- Role: closes the rear of a lathe chuck against chips and limits the end play of its scroll, a geared ring.
- All depths are from the chuck's front face.
- Hub: 91.96 mm outside, 65 bore, end face at 59. Three M6 threads on an 80 circle at 0, 120 and 240°.
- Housing: 161 mm bore. The adapter plate's spigot lies at 70.
- Scroll: rear face at 38.5, 92 to 104 diameter. Leave a 0.05 gap. The drive pushes it forward, so the load here is light.
- Pinions at 60, 180 and 300°, axes at 47: 16 mm pilots inside radius 59, then teeth growing to 35.7 mm across at radius 79. They must turn freely.
- 55 mm bar passes through the middle.
- Oil inside, coolant outside, 2,000 r/min.
- Low cost matters more than strength.
- 5,000 a year.

With so little load, the cheapest sound route wins: a sand-cast grey iron ring, turned from both sides and then drilled. Steel would add cost and weight for nothing.

The shape is a plate 160.5 mm across with a collar that reaches forward over the hub to the scroll. The seat on the hub's end and the collar's tip are turned in one chucking, as the distance between them, 20.45 mm, sets the end play. The collar's 92.2 mm bore centres the cover on the hub.

Three bays, 34 mm wide, are milled into the plate for the pinion teeth. They leave a 3.5 mm floor and about 0.6 mm under the teeth. Notches 20 mm wide let the pilots through the collar. The M6 screw heads are sunk 0.5 mm below the rear face, which itself stops 1 mm short of the adapter.

The part in OpenSCAD (millimetres):

```openscad
// Cover.

$fn = 96;

JAWS = 3;
MIDWAY = 180 / JAWS; // degrees from a screw to the next pinion
EDGE = 0.5; // broken edges
BORE_D = 65;
HUB_Z = -59;
SCROLL_BACK_Z = -38.5;
SCROLL_BOSS_D = 104;
END_PLAY = 0.1;
CLEAR_D = 6.6;
COUNTERBORE_D = 11;
COVER_PCD = 80;
COVER_SEAT_Z = -62.5;
COVER_D = 160.5;
COVER_Z = -69;
COVER_FRONT_Z = -56;
COLLAR_BORE = 92.2;
COLLAR_Z = SCROLL_BACK_Z - END_PLAY / 2;
// room for pinions and pilots
BAY_W = 34;
BAY_AT = 71;
BAY_Z = -65.5;
NOTCH_W = 20;

rim = COVER_D / 2;
bore = BORE_D / 2;
collar = SCROLL_BOSS_D / 2;
eps = 0.01;

module polar_array(radius, start) {
    for (i = [0 : JAWS - 1])
        rotate(start + i * 360 / JAWS)
            translate([radius, 0, 0])
                children();
}

module blank() {
    rotate_extrude($fn = 360)
        polygon([
            [bore, HUB_Z], [bore, COVER_Z + EDGE], [bore + EDGE, COVER_Z],
            [rim - EDGE, COVER_Z], [rim, COVER_Z + EDGE],
            [rim, COVER_FRONT_Z - EDGE], [rim - EDGE, COVER_FRONT_Z],
            [collar, COVER_FRONT_Z], [collar, COLLAR_Z],
            [COLLAR_BORE / 2 + EDGE, COLLAR_Z], [COLLAR_BORE / 2, COLLAR_Z - EDGE],
            [COLLAR_BORE / 2, HUB_Z],
        ]);
}

// a bay for each pinion, and a notch for its pilot
module bays() {
    translate([0, 0, BAY_Z])
        linear_extrude(-BAY_Z)
            polar_array(BAY_AT, MIDWAY)
                hull() {
                    circle(d = BAY_W);
                    translate([rim, 0]) circle(d = BAY_W);
                }
}

module notches() {
    polar_array(collar, MIDWAY)
        translate([-BAY_W / 2, -NOTCH_W / 2, COVER_FRONT_Z])
            cube([BAY_W, NOTCH_W, COLLAR_Z - COVER_FRONT_Z + eps]);
}

module screw_holes() {
    polar_array(COVER_PCD / 2, 0)
        translate([0, 0, COVER_Z - eps]) {
            cylinder(d = CLEAR_D, h = HUB_Z - COVER_Z + 2 * eps);
            cylinder(d = COUNTERBORE_D, h = COVER_SEAT_Z - COVER_Z + eps);
        }
}

module cover() {
    difference() {
        blank();
        bays();
        notches();
        screw_holes();
    }
}

cover();
```
